A 4 kg drone stands on four legs, one under each arm. Please design the leg.

The arm is a box tube 12 mm wide, level, with its underside 235 mm above the ground. Along it, measured from the hub's centre, M3 bolts come through at 298, 356 and 386 mm. The last two also hold the motor's mount above. The foot should touch the ground about 350 mm from the centre.

In a firm landing one foot may take the whole weight, 39 N, on rough, wet grass. A parachute landing at 5 m/s may bend the leg, but must leave it easy to replace. It should be light and must not dig in. We need 400 a year, and there is no money for tooling.

A single post would take every knock along the arm as bending. I make the leg a V instead, from one strip of 6061, 12 x 2 mm, bent in one plane. The outer strut leaves the arm at about 398 mm, the inner one at about 309, and they meet in a round foot of 10 mm outside radius at 350, which slides over grass instead of digging in.

The struts share 39 N, about 20 N each. A strip of this section, 225 mm long, buckles at about π² × 69,000 × 8 / 225² = 108 N. The struts are slightly curved, so they give a little first.

The strip ends in two flat tabs under the tube: a long one for the bolts at 356 and 386, a short one for 298. Three bolts free a bent leg.

The knees have a 4 mm inside radius, tight for hard aluminium, so the strip is bent in the softer T4 temper and then aged to T6. The 3.3 mm holes are drilled afterwards, so that all legs stand alike.

The part in CadQuery (millimetres):

```python
"""Leg. x runs outward from the hub's centre; z = 0 is the arm's middle plane, 250 above the ground."""

from math import cos, radians, sin
import cadquery as cq

HUB_Z = 250
M3_CLEAR = 3.3
ARM_H = 30
ARM_TOP = ARM_H / 2
LEG_BOLT = 298
MOUNT_BOLTS = (356, 386)
LEG_W, LEG_T, LEG_TAB_FROM, LEG_TAB, LEG_INNER_TAB = 12, 2, 349, 44.5, 15
LEG_KNEE_R, LEG_FOOT_R, LEG_OUTER_R, LEG_INNER_R = 5, 9, 850, 1050
LEG_TOP_TURN, LEG_OUTER_TURN, LEG_FOOT_TURN, LEG_INNER_TURN, LEG_STRAIGHT = 93, 14, 160, 11, 6


def along(xs):
    return [(x, 0) for x in xs]


def leg_path():
    """The leg as (straight, angle, radius) moves, which start outward along its outer tab; a positive angle turns anticlockwise, with x to the right and z up."""
    def moves(down, up):
        knee = 360 - LEG_TOP_TURN - LEG_OUTER_TURN - LEG_FOOT_TURN + LEG_INNER_TURN
        return [(LEG_TAB, -LEG_TOP_TURN, LEG_KNEE_R), (LEG_STRAIGHT, -LEG_OUTER_TURN, LEG_OUTER_R), (down, -LEG_FOOT_TURN, LEG_FOOT_R),
                (up, LEG_INNER_TURN, LEG_INNER_R), (LEG_STRAIGHT, 180 - knee, LEG_KNEE_R), (LEG_INNER_TAB, 0, 0)]

    def drop(steps):
        z = heading = 0
        for straight, angle, r in steps:
            z += straight * sin(radians(heading)) + (r if angle > 0 else -r) * (cos(radians(heading)) - cos(radians(heading + angle)))
            heading += angle
        return -z

    slant = LEG_TOP_TURN + LEG_OUTER_TURN
    to_floor = HUB_Z - ARM_TOP - LEG_T - LEG_FOOT_R * (1 + cos(radians(slant)))
    down = (to_floor - drop(moves(0, 0)[:2])) / sin(radians(slant))
    return moves(down, drop(moves(down, 0)) / sin(radians(360 - slant - LEG_FOOT_TURN)))


path = cq.Workplane("XZ").moveTo(LEG_TAB_FROM, -ARM_TOP - LEG_T / 2)
heading = 0
for straight, angle, r in leg_path():
    path = path.polarLine(straight, heading)
    if angle:
        a0, a1 = radians(heading), radians(heading + angle)
        side = r if angle > 0 else -r
        path = path.tangentArcPoint((side * (sin(a1) - sin(a0)), side * (cos(a0) - cos(a1))))
        heading += angle

holes = (
    cq.Workplane("XY", origin=(0, 0, -ARM_TOP))
    .pushPoints(along([LEG_BOLT, *MOUNT_BOLTS]))
    .circle(M3_CLEAR / 2)
    .extrude(-LEG_T)
)

result = (
    cq.Workplane("YZ", origin=(LEG_TAB_FROM, 0, -ARM_TOP - LEG_T / 2))
    .rect(LEG_W, LEG_T)
    .sweep(path.wire())
    .cut(holes)
)
```
